An operator with oily fingers spins a vise's lead screw with this part, applies about 3 N m by hand, and up to 17 N m with an 8 mm bar about 100 mm long. It fits on a shank 9.96 mm across and 22 mm long, against a 13 mm shoulder, and a spring pin 5 mm across and 20 mm long goes through both, 6.5 mm from that shoulder. The axis lies 48 mm above the chuck and 17 mm below the vise's top, over which a grinding wheel passes, and up to 100 mm of length is free beyond the shoulder; 1,500 are needed yearly, and coolant splashes them.

For 3 N m, a 27 mm grip needs 3 / 0.0135 = 222 N of friction from the fingers, so it is knurled. Its 13.5 mm radius stays below the vise's top.

The part is turned from free-cutting steel 11SMnPb30, which knurls and drills quickly, then blackened and oiled against rust. It is 64 mm long. A plain neck, 22 mm across and 11 mm long, covers the 20 mm pin by 1 mm at each end, so nothing catches the hand. The 10 mm bore is reamed 24 mm deep, so the face meets the shoulder before the shank bottoms.

The chuck keeps a 100 mm bar from swinging full circle. Two crossed 9 mm holes give it a new position every quarter turn. They lie 49 mm from the neck's face, in solid metal beyond the bore. Left sharp, their four mouths can cut the fingers that spin the grip, so each has a 90 degree countersink, which measures 11.6 mm along the grip. Because the grip is round, the chamfer is 1.3 mm deep there and 0.5 mm at the hole's sides.

The bar must come out before grinding. Left upright in its hole, it rests on the chuck and stands 100 - 48 - 17 = 35 mm above the vise's top, in the wheel's path.

The model, in CadQuery:

```python
"""Handle. Origin: the face of the neck. The grip's diamond knurl is drawn plain."""

from math import radians, tan
import cadquery as cq

CHAMFER, BREAK = 0.8, 0.5
HANDLE_BORE, SHANK_L = 10, 22
HANDLE_L, GRIP_D, GRIP_CHAMFER = 64, 27, 1.5
NECK_D, NECK_L = 22, 11
HANDLE_CORE, HANDLE_CSK = HANDLE_BORE - 0.2, HANDLE_BORE + 2 * BREAK
HANDLE_REAM, HANDLE_DRILL = SHANK_L + 2, SHANK_L + 3  # depths
BAR_D, BAR_AT, BAR_TURN = 9, 49, 13  # two cross holes for a tommy bar, turned against the pin
BAR_CSK = 11.6  # along the grip; leaves a 0.5 chamfer at the hole's sides, where the grip falls away
PIN_D = 5
PIN_AT = 6.5


def drill_point(d, angle=140):
    return d / 2 / tan(radians(angle / 2))


def blind_hole(d, depth, core, core_depth, mouth):
    """A tapped or reamed hole down from z = 0, with a chamfered mouth; its core ends in the drill's point."""
    return (
        cq.Workplane("XZ")
        .polyline([(0, 0), (0, -core_depth - drill_point(core)), (core / 2, -core_depth), (core / 2, -depth), (d / 2, -depth),
                   (d / 2, (d - mouth) / 2), (mouth / 2, 0)])
        .close()
        .revolve(360, (0, 0, 0), (0, 1, 0))
    )


def cross_hole(d, at):
    return cq.Workplane("XZ", origin=(0, 0, at)).circle(d / 2).extrude(GRIP_D, both=True)


def bar_hole(d, at, mouth):
    """A cross hole through the grip, with a 90 degree countersink at both ends."""
    start = (GRIP_D - mouth + d) / 2  # of the countersink, from the handle's axis
    wide = d / 2 + GRIP_D - start  # the cutter runs on past the grip
    return (
        cq.Workplane("XY")
        .polyline([(0, -GRIP_D), (wide, -GRIP_D), (d / 2, -start), (d / 2, start), (wide, GRIP_D), (0, GRIP_D)])
        .close()
        .revolve(360, (0, 0, 0), (0, 1, 0))
        .translate((0, 0, at))
    )


handle = (
    cq.Workplane("XY")
    .circle(NECK_D / 2)
    .extrude(NECK_L)
    .faces(">Z")
    .workplane()
    .circle(GRIP_D / 2)
    .extrude(HANDLE_L - NECK_L)
)
handle = handle.edges(cq.selectors.RadiusNthSelector(-1)).chamfer(GRIP_CHAMFER)
handle = handle.faces("<Z").edges().chamfer(CHAMFER)

bore = blind_hole(HANDLE_BORE, HANDLE_REAM, HANDLE_CORE, HANDLE_DRILL, HANDLE_CSK)
handle = handle.cut(bore.rotate((0, 0, 0), (1, 0, 0), 180))
handle = handle.cut(cross_hole(PIN_D, PIN_AT))
for turn in (0, 90):
    handle = handle.cut(bar_hole(BAR_D, BAR_AT, BAR_CSK).rotate((0, 0, 0), (0, 0, 1), BAR_TURN + turn))

result = handle
```
